- Joins a tilt bearing to the head of a vacuum lifter. One stands at each side.
- Datum: the tilt axis, y to the back, z up.
- Bearing ring: 140 mm outside diameter, 58 mm long, steel, centred on the axis. This part's outer face lies 2 mm from the ring's outer end, which has a 1 mm chamfer.
- Head: a downward-open socket, 52 mm wide inside, spanning y = −138 to 54, with its mouth at z = 86 and its roof at z = 142.
- Two M16 bolts with plain shanks cross the socket at y = −50 and 26, z = 114. Spacers of 24 mm diameter fill the width beside this part.
- Load on each: 2.4 kN down with a flat panel; with an upright one, 1.4 kN and 470 N m about the axis, or 940 N m if the other side's lock does not bear.
- Outdoors. 240 a year.

A single plate can run from the ring into the socket. The load comes down at the ring's middle, 21 mm inboard of the plate's, and bends it with 2.4 kN × 21 mm = 50 N m. Across the bolt holes that is 50,400 / (91.5 × 12² / 6) = 23 MPa, which S235 carries easily. I cut it by laser from 12 mm S235.

Its lower edge wraps the ring over about 110°, which gives some 133 mm of weld on each face. Only 2 mm of ring stands out beyond the outer face, though, half of it chamfered: too little for a sound fillet on 12 mm plate. So both edges of this arc have a 5 mm bevel at 45°, milled after cutting, for the welds to lie in. The 2 mm of edge between the bevels seats on the ring, and one plate still serves either side. The top reaches z = 139, 3 mm short of the socket's roof, so the bolts carry the load and not the edge. The plate is 124 mm wide in the socket and keeps 4 mm from its back wall; the top corners are rounded to 10 mm.

The bolts stand 76 mm apart. If one side takes all 940 N m, each sees 12.4 kN plus 0.7 kN of weight: 13,100 / (16 × 12) = 68 MPa in bearing. The 16.25 mm holes fit the plain shanks closely, so the frame does not rock. They are drilled in a jig after welding, and the whole is then zinc-plated.

CAD program (build123d, mm):

```python
"""Hanger, drawn flat with the tilt axis at the origin: x here is the brief's y, y is its z, and the thickness runs along the axis."""

from build123d import *

SIDES = (-1, 1)
RING_D = 140
HANGER_T = 12
HANGER_W = 124
HANGER_FOOT = 30
HANGER_TOP = 139
BOLT_Y, BOLT_Z, BOLT_HOLE = 38, 114, 16.25  # the holes fit the bolts' plain shanks
HEAD_Y, HEAD_RISE = -12, 142  # middle of the bolts and of the plate's top, and height of the socket's roof
SOCKET_H = 56
WELD_BEVEL = 5  # at 45 degrees, on both edges of the arc, as the ring's end leaves no room for a fillet

front, back = HEAD_Y - HANGER_W / 2, HEAD_Y + HANGER_W / 2
with BuildPart() as hanger:
    with BuildSketch() as outline:
        Polygon((-HANGER_W / 2, HANGER_FOOT), (back, HANGER_FOOT), (back, HANGER_TOP), (front, HANGER_TOP), (front, HEAD_RISE - SOCKET_H), align=None)
        fillet(outline.vertices().group_by(Axis.Y)[-1], 10)
        Circle(RING_D / 2, mode=Mode.SUBTRACT)
        with Locations(*[(HEAD_Y + s * BOLT_Y, BOLT_Z) for s in SIDES]):
            Circle(BOLT_HOLE / 2, mode=Mode.SUBTRACT)
    extrude(amount=HANGER_T)
    with Locations((0, 0, 0), Location((0, 0, HANGER_T), (180, 0, 0))):
        Cone(RING_D / 2 + WELD_BEVEL, RING_D / 2, WELD_BEVEL, align=(Align.CENTER, Align.CENTER, Align.MIN), mode=Mode.SUBTRACT)

result = hanger.part
```
